Five copper bars, all but the earth live, cross a busbar enclosure; this piece carries and separates them. Heights are from the wall, positions from midway between the two fixings.

- Fixings: bosses at ±125 mm, tops at 17 mm, for 4.8 x 16 mm screws with 9.1 mm heads.
- Phases, 30 x 10 mm: centres at 51, -9 and -69 mm, backs at 54 mm.
- Neutral, 20 x 10 mm, at 107 mm; earth, 12 x 10 mm, at -110 mm; backs at 34 mm.
- A strip, underside at 64.3 mm and, beyond about ±97 mm, at 44.3 mm, clamps the bars without touching this piece. Its 4.8 mm screws, at -91, 12.5 and 91 mm, end at 37 mm. Round each, an 8 mm sleeve reaches down 11 mm.

A fault pushes each phase sideways with about 1 kN. Allow 12 mm of surface path from bar to screw at 690 V. Warm bars; 960 °C glow wire. 12,000 a year.

The bars need an insulator that stays stiff when warm and keeps its size, so this is glass-filled, flame-retardant PBT. Injection moulding forms all five seats in one piece.

The body is 14.6 mm wide, hollow from the back, with 3 mm walls and webs under the phase seats. Each phase seat has 0.25 mm of play a side. The sideways kilonewton bends the teeth between phases, so the seat corners have a 2 mm radius; a bed 1.5 mm high lifts the bar clear of them. Corner stress, an estimated 100 MPa, needs a fault test.

The top stops at 63.7 mm, leaving 0.6 mm under the strip, so clamping force reaches the bars. Sockets of 8.6 mm take the sleeves, which lengthens the path from bar to screw to about 14 mm. Below them, blind 4.3 mm pilots take the screws. The fixing screws sit in wells at the low ends.

The model, in CadQuery:

```python
"""Support."""

from math import hypot, radians, tan

import cadquery as cq

DRAFT = 0.5
CELL_R = 1
MODULE = 320
HALF = MODULE / 2
WEB = 2
BOSS_AT = 125
BOSS_TOP = 17
PILOT = 4.3  # 0.9 d, drafted to 0.83 d, so that the screw hardly spreads the boss
BAR_T = 10
BAR_R = 0.5
PHASE_W, NEUTRAL_W, EARTH_W = 30, 20, 12
PHASE_PITCH, PHASE_MID, NEUTRAL_AT, EARTH_AT = 60, -9, 107, -110
PHASES_AT = [PHASE_MID + k * PHASE_PITCH for k in (1, 0, -1)]
PHASE_SEAT, LOW_SEAT, SEAT_PLAY = 54, 34, 0.25
SEAT_R, BED_W, BED_H = 2, 24, 1.5  # a phase lies on a raised bed, clear of its seat's round corners
SUPPORT_W, SHOULDER, SHOULDER_R = 14.6, 96.8, 1
SUPPORT_WALL = 3
CELL_ROOF = 2.5
CLAMP_BOSS = 9.6
CLAMP_RIB = 6
EAR_TOP, EAR_FLOOR, EAR_MOUTH, CHEEK_SLIT = 42, 20, 122.5, 1.6
CHEEK = (EARTH_AT + EARTH_W / 2 + SEAT_PLAY, -SHOULDER - CHEEK_SLIT)  # narrows the low seat to the earth bar
KERBS = [(-HALF, -EAR_MOUTH), (CHEEK_SLIT - EAR_MOUTH, EARTH_AT - EARTH_W / 2 - SEAT_PLAY), CHEEK,
         (NEUTRAL_AT + NEUTRAL_W / 2 + SEAT_PLAY, HALF)]
ARCH, ARCH_R = [(-34, BOSS_TOP), (70, BOSS_TOP), (56, 37), (-20, 37)], 8
RELIEF = [(89, BOSS_TOP), (112, BOSS_TOP), (111, 22), (90, 22)]
PAD_H = 0.3
STRIP_UNDER = PHASE_SEAT + BAR_T + PAD_H
CLAMP_GAP = 0.6  # it stays open, so that all the screws' force goes into the bars
SUPPORT_TOP = STRIP_UNDER - CLAMP_GAP
CLAMPS_AT = (-91, 12.5, 91)
CLAMPS = [(0, y) for y in CLAMPS_AT]
SLEEVE_D, SLEEVE_L, SLEEVE_PLAY = 8, 11, 0.6  # the way from a bar round it to the screw is 14
CLAMP_PILOT_L = 19.2
SCREW_HOLE, WELL_D = 5.4, 10.5


def core_edges(core):
    """The edges of a core, standing on its root, that form inside corners in the piece."""
    feet = [(y + side * length / 2, under) for y, length, under in support_roofs() for side in (-1, 1)]

    def is_outer(edge):
        at = edge.Center()
        return all(hypot(at.y - y, at.z - z) > 0.01 for y, z in feet)

    return core.edges("not <Z").filter(is_outer)


def lean(height, angle=DRAFT):
    return height * tan(radians(angle))


def level(z):
    return cq.Workplane("XY", origin=(0, 0, z))


def support_blank(top):
    """The drafted, round-ended outside of the support."""
    return (
        level(BOSS_TOP)
        .slot2D(2 * BOSS_AT + SUPPORT_W, SUPPORT_W, 90)
        .extrude(top - BOSS_TOP, taper=DRAFT)
    )


def support_arches():
    """What is cut out of the support's underside, drawn well past its sides."""
    plane = cq.Workplane("YZ", origin=(-HALF, 0, 0))
    relief = plane.polyline(RELIEF).close().extrude(MODULE).edges("|X and >Z").fillet(CELL_R)
    arch = plane.polyline(ARCH).close().extrude(MODULE).edges("|X and >Z").fillet(ARCH_R)
    return relief.union(arch)


def support_roofs():
    """Place, length and underside of what stands in the support's hollow: seats, sockets, ribs and cross webs."""
    low_ends = [(side * BOSS_AT, 2 * (BOSS_AT - CLAMPS_AT[-1] - WEB), LOW_SEAT - CELL_ROOF) for side in (-1, 1)]
    seats = [(y, PHASE_W + 2 * SUPPORT_WALL, PHASE_SEAT - BED_H - CELL_ROOF) for y in PHASES_AT]
    sockets = [(y, SLEEVE_D + 2 * SUPPORT_WALL, PHASE_SEAT - BED_H - CELL_ROOF) for y in CLAMPS_AT]
    ribs = [(y, CLAMP_RIB, SUPPORT_TOP - SLEEVE_L - CLAMP_PILOT_L - WEB) for y in CLAMPS_AT]
    webs = [(y, WEB, BOSS_TOP) for y in (*PHASES_AT, PHASE_MID - PHASE_PITCH / 2)]
    return low_ends + seats + sockets + ribs + webs


def kerb_points(start, end):
    rise = lean(EAR_TOP - LOW_SEAT)
    return [(start, LOW_SEAT), (start + rise, EAR_TOP), (end - rise, EAR_TOP), (end, LOW_SEAT)]


def seat_points(y):
    floor = PHASE_SEAT - BED_H
    mouth = PHASE_W / 2 + SEAT_PLAY + lean(SUPPORT_TOP - PHASE_SEAT)
    foot = PHASE_W / 2 + SEAT_PLAY - lean(BED_H)
    bed = BED_W / 2
    return [
        (y - mouth, SUPPORT_TOP), (y - foot, floor),
        (y - bed, floor), (y - bed + BED_H, PHASE_SEAT), (y + bed - BED_H, PHASE_SEAT), (y + bed, floor),
        (y + foot, floor), (y + mouth, SUPPORT_TOP),
    ]


# Side view: low ends with their kerbs, five seats, and the arch underneath
shoulder_top = SHOULDER - lean(SUPPORT_TOP - LOW_SEAT)
outline = [(-HALF, 0)]
for start, end in KERBS[:-1]:
    outline += kerb_points(start, end)
outline += [(-SHOULDER, LOW_SEAT), (-shoulder_top, SUPPORT_TOP)]
for y in sorted(PHASES_AT):
    outline += seat_points(y)
outline += [(shoulder_top, SUPPORT_TOP), (SHOULDER, LOW_SEAT)]
outline += kerb_points(*KERBS[-1])
outline += [(HALF, 0)]

side = (
    cq.Workplane("YZ", origin=(-SUPPORT_W, 0, 0))
    .polyline(outline).close()
    .extrude(2 * SUPPORT_W)
    .edges("|X")
    .filter(lambda e: e.Center().z > SUPPORT_TOP - 0.01 and abs(e.Center().y) > SHOULDER - 1)
    .fillet(SHOULDER_R)
    .edges("|X")
    .filter(lambda e: abs(e.Center().z - (PHASE_SEAT - BED_H)) < 0.01)
    .fillet(SEAT_R)
    .edges("|X")
    .filter(lambda e: abs(e.Center().z - LOW_SEAT) < 0.01 and abs(e.Center().y) < BOSS_AT)
    .fillet(BAR_R)
)
support = support_blank(SUPPORT_TOP).intersect(side).cut(support_arches())

# Cored from the back up to an even roof, with cross webs under the seats
cells = (
    level(BOSS_TOP)
    .rect(SUPPORT_W - 2 * SUPPORT_WALL, 2 * (BOSS_AT - SUPPORT_WALL) - WELL_D)
    .extrude(SUPPORT_TOP - CELL_ROOF - BOSS_TOP, taper=DRAFT)
)
for y, length, under in support_roofs():
    height = SUPPORT_TOP - under
    roof = (
        level(SUPPORT_TOP)
        .center(0, y)
        .rect(SUPPORT_W + 2 * lean(height), length + 2 * lean(height))
        .extrude(-height, taper=DRAFT)
    )
    cells = cells.cut(roof)
support = support.cut(core_edges(cells).fillet(CELL_R))

cheek = (
    level(EAR_TOP)
    .center(0, sum(CHEEK) / 2)
    .slot2D(SUPPORT_W - 2 * SUPPORT_WALL, WEB)
    .extrude(LOW_SEAT - EAR_TOP, taper=DRAFT)
)
support = support.cut(cheek)

# Wells for the mounting screws; for the clamp screws, sockets for the strip's sleeves over blind pilots
wells = (
    level(EAR_TOP)
    .rarray(1, 2 * BOSS_AT, 1, 2)
    .circle(WELL_D / 2)
    .extrude(EAR_FLOOR - EAR_TOP, taper=DRAFT)
)
screw_holes = level(0).rarray(1, 2 * BOSS_AT, 1, 2).circle(SCREW_HOLE / 2).extrude(EAR_TOP)
bosses = (
    level(SUPPORT_TOP - SLEEVE_L)
    .pushPoints(CLAMPS)
    .circle(CLAMP_BOSS / 2)
    .extrude(-CLAMP_PILOT_L - WEB, taper=DRAFT)
)
sockets = (
    level(SUPPORT_TOP)
    .pushPoints(CLAMPS)
    .circle((SLEEVE_D + SLEEVE_PLAY) / 2)
    .extrude(-SLEEVE_L, taper=DRAFT)
)
pilots = (
    level(SUPPORT_TOP - SLEEVE_L)
    .pushPoints(CLAMPS)
    .circle(PILOT / 2)
    .extrude(-CLAMP_PILOT_L, taper=DRAFT)
)
support = support.cut(wells).cut(screw_holes).union(bosses).cut(sockets).cut(pilots)

result = support
```
